- Yearly need: 800, four for each vibration isolation platform.
- The part drives a levelling screw's wheel from a gearmotor at 250 rpm, 40 turns to one. The height must hold with the power off.
- Positions run along the worm's axis from the point abreast of the wheel's centre, plus towards the motor.
- Wheel: bronze, greased, 40 teeth, module 0.8, 20° pressure angle, teeth inclined 3.8° right-hand, axis 22.1 mm away.
- Ball bearing F684, bore 4 mm, from -15 to -19; its inner ring is 5.6 mm across.
- Motor shaft: 3.98 mm, tip at +7, with a flat 1.5 mm from its axis from +7 to +20.
- Housing: open above from -16 to +20. The worm enters there with its bearing on, before the motor.
- Room about the axis: 7.5 mm below, 8 mm above.
- Load: 0.52 Nm at the wheel, so 0.52 / 0.01604 = 32 N of thrust; about 34 Nmm at the shaft.

Holding height without power decides the thread. One start with a 2.52 mm lead on a 12 mm pitch diameter gives 3.8°. That locks once friction exceeds tan 3.8° x cos 20° = 0.06, and greased steel on bronze is nearer 0.1.

C45 steel is harder than the bronze wheel it rubs on. The worm is turned from bar and its thread is cut on the lathe. The hub beside the thread is 9.8 mm, just under the 10 mm root, so the threading tool runs out freely.

On the other side a 5.5 mm neck ends in a shoulder that touches only the bearing's inner ring. The journal is 4.005 mm for a light press.

The hub's 4 mm bore is 10 mm deep and takes 8 mm of motor shaft. An M3 set screw at +11.5 bears on the flat, with 2.9 mm of hub wall for its thread. The whole worm is 34 mm long, so it drops into the 36 mm opening.

The part in build123d (millimetres):

```python
"""Worm."""

from math import asin, cos, pi, radians, tan
from build123d import *

BREAK = 0.4
WORM_BEARING = (4, 9, 4)
MODULE = 0.8
PRESSURE_ANGLE = 20
WORM_D = 12
WORM_L = 13
WORM_END = 15
WORM_BORE_L = 10
SET_SCREW_Y = 11.5
SHAFT_D = 4
LEAD_ANGLE = asin(MODULE / WORM_D)
WORM_LEAD = pi * MODULE / cos(LEAD_ANGLE)
WORM_TIP_D, WORM_ROOT_D, WORM_HUB_D = WORM_D + 2 * MODULE, WORM_D - 2.5 * MODULE, WORM_D - 2.75 * MODULE
WORM_ROOT_W = WORM_LEAD / 2 - 2.5 * MODULE * tan(radians(PRESSURE_ANGLE))
TO_FRONT = Rot(90, 0, 0)


def boss(d, z0, z1, mode=Mode.ADD):
    with Locations((0, 0, (z0 + z1) / 2)):
        Cylinder(d / 2, abs(z1 - z0), mode=mode)


def bore(d, z0, z1):
    boss(d, z0, z1, Mode.SUBTRACT)


def rims(builder, *wanted):
    """The round edges about the z axis with these (diameter, z)."""
    return [e for e in builder.edges().filter_by(GeomType.CIRCLE) for d, z in wanted if abs(2 * e.radius - d) < 0.1 and (e.arc_center - Vector(0, 0, z)).length < 0.01]


def worm_blank():
    journal, _, width = WORM_BEARING
    with BuildPart() as p:
        boss(WORM_TIP_D, -WORM_L / 2, WORM_L / 2)
        chamfer(p.edges().filter_by(GeomType.CIRCLE), 1)
        boss(WORM_HUB_D, 0, WORM_END)
        boss(journal + 1.5, -WORM_END, 0)
        boss(journal + 0.005, -WORM_END - width, 0)  # k5 for an F684 bearing
        chamfer(rims(p, (WORM_HUB_D, WORM_END), (journal, -WORM_END - width)), BREAK)
        bore(SHAFT_D, WORM_END - WORM_BORE_L, WORM_END)
    return p.part


root, depth, start = WORM_ROOT_D / 2, 2.4 * MODULE, -3 * WORM_LEAD
narrow, wide = WORM_ROOT_W / 2, WORM_ROOT_W / 2 + depth * tan(radians(PRESSURE_ANGLE))
with BuildPart() as groove:
    with BuildLine():
        Helix(WORM_LEAD, WORM_LEAD, root)
    with BuildSketch(Plane.XZ):
        Polygon((root, -narrow), (root + depth, -wide), (root + depth, wide), (root, narrow), align=None)
    sweep(is_frenet=True)
with BuildPart() as p:
    add(worm_blank())
    for turn in range(6):
        add(Pos(Z=start + turn * WORM_LEAD) * groove.part, mode=Mode.SUBTRACT)
    with Locations(Pos(Z=SET_SCREW_Y) * TO_FRONT):
        bore(3, 0, root)

result = p.part
```
